Design the part that holds a 3.5-inch drive down in its tray and presses it sideways against the far wall, yet lets go when a finger pulls it. Take the drive's left side as datum, midway between two of its 6-32 side holes, which are 60 mm apart and 7.65 above the tray's underside: the tray's wall has its outer face 1.9 outside, with a 5.4 wide window at each hole and a finger notch between them, and the bay begins 3.4 outside. Two skids, 7.2 to 9.0 high, stand out from the wall 24 either side of the middle; flat lands in line with the windows, 1.0 high, lie 10.8 to 20.8 inside, under the drive. In line with each window the tray's floor has an opening, 5.4 wide, from 0.75 outside to 6.25 inside. Some drives lack the hole nearer their connector. The drive weighs 720 g and is tipped in from above, leaning on the top of the far wall, so that its lower edge passes the holes' height about 0.5 outside its seated place and pushes the part aside by about 1.5 mm each time; 200,000 a year.

A leg can be only about 9 mm tall here, and must give 1.5 mm at its barb, 6.5 above the foot, without staying bent. Clamped at its bottom, a leg of 0.25 strip would strain 1.5 × 0.25 × 1.5 / 6.5² = 1.3%, which is too much. So 6.9 of the foot lies free over the opening in the floor and bends down with the leg. The drive's edge presses the barb down about as hard as outward, and the strain is then 0.125 × 1.5 × (6.5 + 6.9) / (6.5³ / 3 + 6.5² × 6.9 + 6.5 × 6.9² / 2) = 0.47%. Stainless spring steel 301 takes that only when full hard, where it yields at about 0.5%, so the strip must be of that temper, and there is little to spare. The clip is stamped in a progressive die, with inner radii of 1.

A bar outside the wall joins two legs, 5 wide. Each leg leans in by 5 degrees to a knee 0.3 inside the drive's side, which gives the sideways push, and runs down to a foot that is welded to its land.

A barb 1.4 wide is cut from each leg and points down at 45 degrees, so the drive's edge rides over it going in and lifting does not push it out. The barb nearer the connector is shorter and hangs on a longer tongue, so that it gives way where a drive has no hole. The bar's slots lie round the skids, with 0.15 below them, and hook there if the drive is lifted. Between the legs the top edge is curled into a lip 38 wide, so the finger meets no sharp strip.

The model, in CadQuery:

```python
"""Side clip.

The brief's datum lies at x = -49.55, y = 70.2. x = 0 is the tray's middle, z = 0 its underside, and y grows toward the drive's connector.
"""

from math import atan2, cos, radians, sin, tan
import cadquery as cq

WIDTH = 105.9
HEIGHT = 28
SIDE = WIDTH / 2
T = 0.8
PAD_T = 0.5
PAD_X = (42, 49.3)
DRIVE_END = 170.3
DRIVE_BASE = T + PAD_T
HOLE_Z = DRIVE_BASE + 6.35
MIDDLE_HOLE, FRONT_HOLE = (DRIVE_END - d for d in (70.1, 130.1))
WALL_H = 15
CORNER_R, SLIT = 0.5, 0.8
INSET = 1.5
CATCHES = (FRONT_HOLE, MIDDLE_HOLE)
CLIP_Y = sum(CATCHES) / 2
LAND_X, LAND_H = (-38.8, -28.7), 0.2  # the feet are welded on raised lands, which keep the welds off the sliding face
SLOT_HALF, SLOT_Z = (20, 25.6), (6.4, 9.8)
SKID_Z = (SLOT_Z[0] + SLIT, SLOT_Z[1] - SLIT)
PANEL_X = -SIDE + INSET + T / 2
CLIP_T = 0.25
CLIP_R = 1
BAR_X, FOOT_Z = PANEL_X - (T + CLIP_T) / 2, T + CLIP_T / 2
LEG_W, LEG_X, LEG_LEAN, KNEE_Z, JOG_ANGLE = 5, -50.15, 5, 10, 50
BAR_Z, BAR_RELIEF_Z = 5.6, 12.6
BAR_SLOT_Z = (SKID_Z[0] - 0.15, 10.1)  # the bar's slots hook under the skids when a drive is lifted
LIP_HALF, LIP_ROOT, LIP_Z, LIP_ANGLE, LIP_L = 19, 12, 12.6, 45, (3.7, 2.8)  # it curls over in the notch, so that the finger meets no edge
BARB_W, BARB_ANGLE = 1.4, 45
BARB_RELIEF = 0.3  # a slot round the barb keeps the hard strip from tearing
BARBS = {FRONT_HOLE: (1.2, 9, 0.35), MIDDLE_HOLE: (1, 11.3, 0.75)}  # length, top of the slot, and how far the tip lies under the hole's axis


def on_leg(z):
    """The middle of a leg at a height: it leans in up to its knee, and jogs out from there."""
    return LEG_X + (min(z, KNEE_Z) - FOOT_Z) * tan(radians(LEG_LEAN)) - max(z - KNEE_Z, 0) * tan(radians(JOG_ANGLE)), z


KNEE = on_leg(KNEE_Z)
JOG_Z = KNEE_Z + (KNEE[0] - BAR_X) / tan(radians(JOG_ANGLE))
CLIP_LEG = [(BAR_X, WALL_H), (BAR_X, JOG_Z), KNEE, on_leg(FOOT_Z), (-PAD_X[0], FOOT_Z), *[(x, FOOT_Z + LAND_H) for x in LAND_X]]
NOSE = (BAR_X + LIP_L[0] * sin(radians(LIP_ANGLE)), LIP_Z + LIP_L[0] * cos(radians(LIP_ANGLE)))
CLIP_LIP = [(BAR_X, BAR_Z), (BAR_X, LIP_Z), NOSE, (NOSE[0] - LIP_L[1], NOSE[1])]


def across(y):
    """A plane drawn in x and z, whose normal points to -y."""
    return cq.Workplane("XZ", origin=(0, y, 0))


def about(middle, width):
    return middle - width / 2, middle + width / 2


def span(u, v, corner=0):
    """A plate as thick as the bar, between two pairs of limits in y and z."""
    plate = (
        cq.Workplane("YZ", origin=(BAR_X - CLIP_T / 2, 0, 0))
        .center(sum(u) / 2, sum(v) / 2)
        .rect(abs(u[1] - u[0]), abs(v[1] - v[0]))
        .extrude(CLIP_T)
    )
    return plate.edges("|X").fillet(corner) if corner else plate


def bent(plane, line, thickness=CLIP_T, radius=CLIP_R):
    """The section of a bent sheet, from its middle line."""
    half = thickness / 2
    draw = plane.moveTo
    # Along the left side of the line, then back along the other
    for way in (line, line[::-1]):
        points = [cq.Vector(*p) for p in way]
        steps = [(b - a).normalized() for a, b in zip(points, points[1:])]
        offsets = [cq.Vector(-s.y, s.x) * half for s in steps]
        start, end = points[0] + offsets[0], points[-1] + offsets[-1]
        section = draw(start.x, start.y)
        for i, corner in enumerate(points[1:-1]):
            turn = atan2(steps[i].cross(steps[i + 1]).z, steps[i].dot(steps[i + 1]))
            setback = (radius + half) * tan(abs(turn) / 2)
            a = corner - steps[i] * setback + offsets[i]
            b = corner + steps[i + 1] * setback + offsets[i + 1]
            section = section.lineTo(a.x, a.y).tangentArcPoint((b.x, b.y), relative=False)
        section = section.lineTo(end.x, end.y)
        draw = section.lineTo
    return section.close()


def barb_line(y):
    """The middle line of a barb's tongue, from the top of its slot to its tip."""
    length, top, drop = BARBS[y]
    x, z = on_leg(HOLE_Z - drop + length * cos(radians(BARB_ANGLE)))
    return [on_leg(top), *([KNEE] if top > KNEE_Z else []), (x, z), (x + length * sin(radians(BARB_ANGLE)), HOLE_Z - drop)]


def strip(line, y, width):
    """A length of the clip's strip, with round corners at the far end of its middle line."""
    x, z = line[-1]
    near, far = (cq.selectors.NearestToPointSelector((x, v, z)) for v in about(y, width))
    return bent(across(y + width / 2), line).extrude(width).edges(near + far).fillet(CORNER_R)


# Bar, relieved for the legs and the lip, and slotted for the skids
clip = span((FRONT_HOLE - LEG_W / 2, MIDDLE_HOLE + LEG_W / 2), (BAR_Z, WALL_H), CORNER_R)
clip = clip.cut(span(about(CLIP_Y, 2 * (LIP_HALF + SLIT)), (LIP_ROOT, HEIGHT)))
for y, s in zip(CATCHES, (-1, 1)):
    clip = clip.cut(span(about(y, LEG_W + 2 * SLIT), (0, BAR_RELIEF_Z)))
    clip = clip.cut(span([CLIP_Y + s * v for v in SLOT_HALF], BAR_SLOT_Z, CORNER_R))
clip = clip.union(strip(CLIP_LIP, CLIP_Y, 2 * LIP_HALF))

# Legs, each with a foot and a barb
for y, (length, *_) in BARBS.items():
    clip = clip.union(strip([(BAR_X, BAR_RELIEF_Z), *CLIP_LEG[1:]], y, LEG_W))
    barb = barb_line(y)
    slot = [*barb[:-2], on_leg(barb[-2][1] - length - BARB_RELIEF)]
    slot_w = BARB_W + 2 * BARB_RELIEF
    clip = clip.cut(bent(across(y + slot_w / 2), slot, 2 * CLIP_T, CLIP_R - CLIP_T / 2).extrude(slot_w))
    clip = clip.union(strip(barb, y, BARB_W))

result = clip
```
